- Holds a robot finger's soft tip on the last joint's drive and turns with that drive's output.
- 300 a year.
- Datum: joint axis Z at mid-width; X to the tip, Y to the hand's back.
- Drive: output face at Z 11.75 with four M2 threads on a 6.4 mm circle at 45°; its nose sweeps a radius of 11.1.
- Tip: sits against a face at X 16.4, on the X axis, with a pilot 8 mm across and 1 high and an M3 thread in it.
- Other side: a separate bearing plate lies against Z −11.75, held by three M1.6 screws at X 14.4; Y −2.3, 2, 6.3.
- The link's plate, at Z 11.75 to 13.75, ends 9.8 before the axis. The joint goes 93° forward and 13° back, then needs a stop.
- Worst load: the drive's 0.70 Nm with the tip jammed, 23 N at the pad.
- Nothing metal may show on the tip's outside.

With no metal allowed outside the tip, its screw has to come from within, through the bracket's base. That fixes the order: tip on bracket first, then bracket on drive.

The base is 4 mm thick. From outside, an 8.1 mm recess, 1.2 deep, takes the pilot, which backs up the screw against the 23 N side push. From inside, the M3 countersink goes 1.15 deep. Between them 1.65 mm of metal is left. The inner face lies 12.4 mm from the axis; with the screw's head 0.4 proud, the nose still passes with 0.9 mm to spare.

I mill base and side plate as one L from 6061 bar, because tip face and output face must be square to each other. The open side lets it slip over the drive before the bearing plate closes it.

The side plate is 2 mm thick and rounded at the front, where the joint folds. Its square back corner runs against the link's plate at about 17°, 4° past the working range.

The model, in FreeCAD:

```python
"""End bracket. Z is the joint's axis, as in the brief, but X runs away from the tip and Y to the finger's front: half a turn about Z."""

import math
import FreeCAD as App
import Part
from FreeCAD import Vector

HALF_WIDTH = 9.8
PAD_Z = 11.75
OUTPUT_SCREW_COUNT, OUTPUT_SCREW_R = 4, 3.2  # each link is screwed straight to the output's end
PLATE_T = 2
CHEEK_R = 7.5
SIDE = PAD_Z + PLATE_T
BASE_IN, BASE_OUT = 12.4, 16.4  # the base's inner and outer faces, from the joint's axis
CHEEK_SCREWS = [-2.3, 2, 6.3]  # they enter the middle of the bracket's base
PILOT_D = 8
PILOT_H = 1
X = Vector(1, 0, 0)
Z = Vector(0, 0, 1)


def polar(start, length, angle):
    return start + Vector(math.cos(math.radians(angle)), math.sin(math.radians(angle)), 0) * length


OUTPUT_SCREWS = [polar(Vector(0, 0, SIDE), OUTPUT_SCREW_R, (k + 0.5) * 360 / OUTPUT_SCREW_COUNT) for k in range(OUTPUT_SCREW_COUNT)]
PITCH = {1.6: 0.35, 2: 0.4, 2.5: 0.45, 3: 0.5, 4: 0.7, 8: 1.25}
HEAD = {1.6: 3, 2: 3.8, 2.5: 4.7, 3: 5.5}  # ISO 7046
CLEAR = {1.6: 1.8, 2: 2.2, 2.5: 2.7, 3: 3.2, 4: 4.5, 8: 8.5}
DRILL_POINT = 140


def countersunk(size, depth, mouth, out):
    """It takes the head's cone."""
    r, head_r = CLEAR[size] / 2, HEAD[size] / 2
    sink = head_r - r
    return [
        Part.makeCone(head_r, r, sink, mouth, -out),
        Part.makeCylinder(r, depth - sink, mouth - out * sink, -out),
    ]


def tapped(size, depth, mouth, out):
    pitch = PITCH[size]
    core, end = (size - pitch) / 2, depth + 2 * pitch
    return [
        Part.makeCylinder(size / 2, depth, mouth, -out),
        Part.makeCylinder(core, end - depth, mouth - out * depth, -out),
        Part.makeCone(core, 0, core / math.tan(math.radians(DRILL_POINT / 2)), mouth - out * end, -out),
    ]


def cheek():
    """Round in front to let the joint close; the square corner at the back is the stop."""
    corner = 1
    axis = Vector(0, 0, PAD_Z)
    centre = Vector(CHEEK_R - corner, corner - HALF_WIDTH, PAD_Z)
    front = Part.Arc(Vector(CHEEK_R, 0, PAD_Z), polar(axis, CHEEK_R, 45), Vector(0, CHEEK_R, PAD_Z))
    sides = Part.makePolygon([
        Vector(0, CHEEK_R, PAD_Z),
        Vector(-BASE_IN, CHEEK_R, PAD_Z),
        Vector(-BASE_IN, HALF_WIDTH, PAD_Z),
        Vector(-BASE_OUT, HALF_WIDTH, PAD_Z),
        Vector(-BASE_OUT, -HALF_WIDTH, PAD_Z),
        Vector(CHEEK_R - corner, -HALF_WIDTH, PAD_Z),
    ])
    back = Part.Arc(Vector(CHEEK_R - corner, -HALF_WIDTH, PAD_Z), polar(centre, corner, -45), Vector(CHEEK_R, corner - HALF_WIDTH, PAD_Z))
    tip = Part.LineSegment(Vector(CHEEK_R, corner - HALF_WIDTH, PAD_Z), Vector(CHEEK_R, 0, PAD_Z))
    wire = Part.Wire([front.toShape(), *sides.Edges, back.toShape(), tip.toShape()])
    return Part.Face(wire).extrude(Z * PLATE_T)


END_SCREWS = [Vector(-(BASE_IN + BASE_OUT) / 2, -y, -PAD_Z) for y in CHEEK_SCREWS]


def angle_bracket():
    base = Part.makeBox(BASE_OUT - BASE_IN, 2 * HALF_WIDTH, 2 * PAD_Z, Vector(-BASE_OUT, -HALF_WIDTH, -PAD_Z))
    return cheek().fuse(base).removeSplitter()


PILOT_SEAT = Part.makeCylinder((PILOT_D + 0.1) / 2, PILOT_H + 0.2, Vector(-BASE_OUT, 0, 0), X)

holes = []
for mouth in OUTPUT_SCREWS:
    holes += countersunk(2, PLATE_T, mouth, Z)
for mouth in END_SCREWS:
    holes += tapped(1.6, 3.7, mouth, -Z)
holes += countersunk(3, BASE_OUT - BASE_IN, Vector(-BASE_IN, 0, 0), X)
holes.append(PILOT_SEAT)

bracket = angle_bracket().cut(holes).removeSplitter()

result = bracket
Part.show(result)
```
